Job: the outer part of a track's drive wheel. The inner part, a 224 mm drum, has pockets for the track's lugs that are open at its outer face. Your piece closes them, so that the lugs can't slide out, and carries the track beyond them. It must come off to change the track.

Measure from the drum's outer face. The drum has ten M5 threads, evenly spaced on a 192 mm circle. A 50 mm hub with its cap stands out 24.5 mm in the middle. Round it lies an 80 mm clamp ring whose screw heads reach 6.3 mm. The track's outer edge is 39.5 mm out. The drum supports 45.5 mm of the track's width.

A jammed track presses on the whole wheel with 2,300 N. Litter and water get everywhere. 240 a year.

The piece continues the drum at the same 224 mm diameter and adds 24.5 mm of width, which also brings its rim level with the hub's cap. By width it takes 24.5 / 70 of the jam load, 805 N, or about 80 N for each of ten M5 screws. Acetal is ample for that, and doesn't rust.

It is turned from a slice of acetal, then drilled in a jig. The flat inner face closes the pockets. An 84 mm recess, 7 mm deep, clears the clamp ring and its screw heads, and a 50.2 mm bore passes the hub.

Between hub and screws nothing bears on the outer face, so a dish 160 mm across and 12 deep takes out about 0.3 kg. That leaves 5.5 mm at the thinnest place, over the recess. The rim with the screws keeps its full thickness.

The model, in FreeCAD:

```python
"""Wheel disc."""

import math
import FreeCAD as App
import Part
from FreeCAD import Vector

CLEAR = {3: 3.4, 4: 4.5, 5: 5.5, 6: 6.6, 8: 9, 12: 12.5}
TRACK_MID = 240
WHEEL_R = 112
HUB_D = 50
POCKET_DEPTH = 21
DRUM_OUT = TRACK_MID + POCKET_DEPTH / 2
DISC_OUT, DISH_D, DISH_DEPTH, RIM_PCD, RIM_SCREWS, RIM_START = 275, 160, 12, 192, 10, 22
DISC_RECESS = (84, 7)


def half_section(points):
    """The (radius, z) half section of a round piece."""
    return Part.Face(Part.makePolygon([Vector(r, 0, z) for r, z in points + points[:1]]))


def circle_of(diameter, count, start=0):
    return [(diameter / 2 * math.cos(a), diameter / 2 * math.sin(a)) for a in (math.radians(start + 360 * k / count) for k in range(count))]


def disc_section():
    length, r, recess, deep = DISC_OUT - DRUM_OUT, HUB_D / 2 + 0.1, DISC_RECESS[0] / 2, DISC_RECESS[1]
    return [(recess, 0), (WHEEL_R - 1, 0), (WHEEL_R, 1), (WHEEL_R, length - 2), (WHEEL_R - 2, length), (DISH_D / 2 + 2, length), (DISH_D / 2 - 2, length - DISH_DEPTH), (r, length - DISH_DEPTH), (r, deep), (recess, deep)]


disc = half_section(disc_section()).revolve(Vector(0, 0, 0), Vector(0, 0, 1), 360)
holes = [Part.makeCylinder(CLEAR[5] / 2, DISC_OUT - DRUM_OUT + 2, Vector(x, y, -1)) for x, y in circle_of(RIM_PCD, RIM_SCREWS, RIM_START)]
disc = disc.cut(holes)

result = disc
Part.show(result)
```
